- Job: tie the two side plates of a track frame together along one edge of a slanted window, so that they work as a box.
- The plates are 3 mm steel, 42 mm apart between their inner faces.
- Datum: the window edge's upper corner (0, 0), in the plane of the plates. The edge runs straight to (-72, -102) mm, 125 mm long.
- The window's corners have 4 mm radii. The upper corner encloses 55 degrees, the lower one 125.
- The part stands behind the plate, on the side away from the window, and must not show in the opening.
- Load: up to 3.0 kN of shear from one plate to the other.
- Mud, stones and water reach it.
- Made for welding, 1,800 a year (six per vehicle).

The edge is straight, so a flat strip is enough: laser-cut from 2 mm S355, with no bend. It is 42 mm wide to fill the gap between the plates, and one face lies flush with the window's edge.

The strip stops 8 mm short of each corner. In the sharp upper corner, the 4 mm radius begins 4 / tan 27.4° = 7.7 mm from the point. A longer strip would run on behind the plate's metal, where its edge can't be welded from the window. The same 8 mm at the lower end keeps the strip symmetrical, so it can't be fitted the wrong way round.

That leaves a length of 109 mm. Shear is 3,000 / (2 x 109) = 14 MPa, so 2 mm is ample for strength.

The model, in build123d:

```python
"""Slot web."""

from functools import cache
from build123d import *

FRAME_W = 48
FRAME_T = 3
WEB_T = 2
FRAME_GAP = FRAME_W - 2 * FRAME_T
SLOT_TOP, SLOT_LOW, SLOT_LEAN = 299, 197, 72
WINDOW_R = 4


def inset(points, distance):
    """A line of points moved to its left."""
    ways = [(Vector(b) - Vector(a)).normalized() for a, b in zip(points, points[1:])]
    lefts = [Vector(-w.Y, w.X) for w in ways]
    return [Vector(p) + (a + b) * (distance / (1 + a.dot(b))) for p, a, b in zip(points, [lefts[0], *lefts], [*lefts, lefts[-1]])]


def folded(points, thickness, radius):
    """The section of bent sheet: one face runs through the points, and the metal lies to their left."""
    near, far = [Vector(p) for p in points], inset(points, thickness)
    with BuildSketch() as section:
        Polygon(*[(p.X, p.Y) for p in near + far[::-1]], align=None)
        for k in range(1, len(near) - 1):
            to_left = (near[k] - near[k - 1]).cross(near[k + 1] - near[k]).Z > 0
            inner, outer = (far[k], near[k]) if to_left else (near[k], far[k])
            fillet(section.vertices().sort_by_distance(inner)[0], radius)
            fillet(section.vertices().sort_by_distance(outer)[0], radius + thickness)
    return section.sketch


def frame_web(points):
    """A strip between the plates along an edge; it stops short of the corners at its ends."""
    line = [Vector(p) for p in points]
    first, last = (a + (b - a).normalized() * 8 for a, b in (line[:2], line[:-3:-1]))
    with BuildPart() as web:
        extrude(folded([first, *line[1:-1], last], WEB_T, WINDOW_R), FRAME_GAP / 2, both=True)
    return web.part


@cache
def make_slot_web():
    return frame_web([(0, 0), (-SLOT_LEAN, SLOT_LOW - SLOT_TOP)])


result = make_slot_web()
```
